This plate closes the front end of a linear base and holds the ends of its two side covers. The end face is 150 mm wide and 76 high, with its two upper corners bevelled by 4 mm and a groove in each flank from 45 to 49 mm below the top. Measured from the top centre, the body offers M5 threads 15 deep at 50 and 66 mm to each side, 70 down; each side cover offers an M4 thread 66 out and 4.5 down. A block behind the plate carries the bumpers, 15 mm below the top. In a stop from full speed about 1,300 N of their push can reach the plate, after the friction of the block's own screws. 120 are needed a year.

The push comes in near the top while the strong threads are all near the bottom, so the plate works as a lever. About its lower edge the four M5 screws see 1,300 × 61 / 6 / 4 = 3,300 N each, which a tightened M5 holds, though with little to spare.

The plate is 8 mm thick. At the screw row, where four 9.5 mm recesses leave 112 mm of width, the stress is 1,300 × 55 / (112 × 8² / 6) = 60 MPa, low for 6061-T6. It is milled from plate, since at 120 a year no tool would pay.

The M5 heads are sunk 5 mm, flush with the face, and keep 3 mm of metal under them. The two M4 screws hold the covers' ends and pass through plain 4.5 mm holes. The outline follows the base, and a 4 mm slot in each edge carries the flank's groove through to the front. The outer corners are rounded to 2 mm, so the upper two stand about 2 mm proud of the base's bevels, which affects only the looks.

CAD program (build123d, mm):

```python
"""X end plate."""

from collections import namedtuple
from build123d import *

X, Y, Z = Vector(1, 0, 0), Vector(0, 1, 0), Vector(0, 0, 1)
CLEAR = {2.5: 2.9, 3: 3.4, 4: 4.5, 5: 5.5, 6: 6.6}
COUNTERBORE = {2.5: 5, 3: 6.5, 4: 8, 5: 9.5, 6: 11}
Module = namedtuple("Module", "name width height wall corner end slider hood blocks pad pad_hole pose ports top_port rails sensors sensor_z flag")
LEFT = Module("X", width=150, height=76, wall=3, corner=4, end=606, slider=166, hood=200, blocks=63, pad=70, pad_hole=63, pose=312,
              ports=((50, 6), (66, 6)), top_port=66, rails=(161, 390, 512), sensors=(159, 366, 495), sensor_z=-20, flag=24)
END_PLATE = 8
PLATE_STEP = 2.5
DECK = -45  # the side covers' lower edge
GROOVE = 4  # between the left base's body and its side covers
TOP_PORT_Z = -4.5


def at(point, z_dir=Z, x_dir=None):
    """The place whose z axis points along z_dir."""
    return Plane(point, x_dir or (Y if abs(Vector(z_dir).X) > 0.9 else X), z_dir).location


def both(x):
    return (-x, x)


def patch(xs, ys, radius=0, mode=Mode.ADD):
    """A rectangle between two values on each axis of the sketch."""
    width, height = abs(xs[1] - xs[0]), abs(ys[1] - ys[0])
    with Locations((sum(xs) / 2, sum(ys) / 2)):
        RectangleRounded(width, height, radius, mode=mode) if radius else Rectangle(width, height, mode=mode)


def outline(points, mode=Mode.ADD):
    """A polygon through the points, whichever way round they run."""
    area = sum(a[0] * b[1] - b[0] * a[1] for a, b in zip(points, [*points[1:], points[0]]))
    Polygon(*(points if area > 0 else points[::-1]), align=None, mode=mode)


def symmetric(half):
    """A polygon from its right half."""
    outline([*half, *((-x, y) for x, y in half[::-1])])


def drilled(d, depth, normal, points):
    with Locations(*(at(p, normal) for p in points)):
        Hole(d / 2, depth)


def counterbored(size, sunk, depth, normal, points):
    with Locations(*(at(p, normal) for p in points)):
        CounterBoreHole(CLEAR[size] / 2, COUNTERBORE[size] / 2, sunk, depth)


def across(y=0):
    """The plane of a module's section at y."""
    return Plane.XZ.offset(-y)


def body_ports(m, y):
    return [(s * x, y, z - m.height) for x, z in m.ports for s in both(1)]


def top_ports(m, y):
    return [(x, y, TOP_PORT_Z) for x in both(m.top_port)]


m = LEFT

out = m.width / 2
with BuildPart() as plate:
    with BuildSketch(across()) as section:
        symmetric([(out, -m.height), (out, 0)])
        for s in both(1):
            if m is LEFT:
                with Locations((s * out, DECK - GROOVE / 2)):
                    SlotOverall(2 * GROOVE, GROOVE, mode=Mode.SUBTRACT)
            else:
                patch((s * (out - PLATE_STEP), s * (out + 5)), (-m.height - 5, DECK), 2, Mode.SUBTRACT)
        corners = section.vertices().group_by(Axis.Y)
        fillet(corners[0] + corners[-1], 2)
    extrude(amount=END_PLATE, dir=Y)
    counterbored(5, 5, END_PLATE, -Y, body_ports(m, 0))
    drilled(CLEAR[4], END_PLATE, -Y, top_ports(m, 0))

result = plate.part
```
